- Connects 8 mm bore laboratory hose to a threaded glass neck.
- A screw cap presses it against a flat gasket on the neck's end. Gasket: 13 mm outside, 6 mm bore.
- The cap slips over it from the hose side. The cap's hole is 9.6 mm and its end wall 2.4 mm thick; the thread crests inside it leave 12.3 mm.
- Carries cooling water at 1 bar, or vacuum, or liquid sample: water, ethanol, acetone.
- Hoses are pulled off and changed by hand.
- Four per instrument, 12,000 a year.

At 12,000 a year a small moulding is right, and polypropylene stands water, ethanol and brief acetone.

A flange 12 mm across and 2 mm thick passes the cap's thread crests and covers the gasket's 6 mm bore by 3 mm all round. Next comes an 8.8 mm neck, 4 mm long, which centres the cap's end wall with 0.4 mm play a side.

Four crests of 9.2 mm stretch the 8 mm hose by 15%, yet still pass the cap's 9.6 mm hole. Water at 1 bar pushes the hose off with only 0.1 MPa × 66 mm² = 7 N. The tip narrows to 7.2 mm, so the hose starts easily.

The crests are undercuts along the axis, so the tool parts lengthwise through it and a core pin forms the bore. The bore tapers from 5.2 mm at the flange to 4.6 mm, which lets the pin draw out and leaves at least 1.2 mm of wall.

The model, in build123d:

```python
"""Hose barb. For hose of 8 mm bore."""

from build123d import *

BARB_D = 12
BARB_FLANGE = 2
BARB_L, BARB_BORE = 28, (2.6, 2.3)


def outline(points, plane=Plane.XY):
    """A face from corners (x, y), rounded corners (x, y, r) and arcs (x, y, via x, via y)."""
    with BuildSketch(plane) as face:
        with BuildLine():
            for a, b in zip(points[-1:] + points, points):
                ThreePointArc(a[:2], b[2:], b[:2]) if len(b) == 4 else Line(a[:2], b[:2])
        make_face()
        for x, y, r in (p for p in points if len(p) == 3):
            fillet(face.vertices().sort_by_distance((x, y, 0))[0], r)
    return face.sketch


def turned(profile, place=Location()):
    """The (r, z) profile revolved about z."""
    with BuildPart() as part:
        revolve(outline(profile, Plane.XZ), Axis.Z)
    return part.part.moved(place)


crests = [p for z in (9, 13.7, 18.4, 23.1) for p in ((3.8, z), (4.6, z + 0.3), (4.6, z + 0.8))]

result = turned([(BARB_BORE[0], 0), (BARB_D / 2, 0), (BARB_D / 2, BARB_FLANGE), (4.4, BARB_FLANGE), (4.4, 6), *crests, (3.6, BARB_L), (BARB_BORE[1], BARB_L)])
```
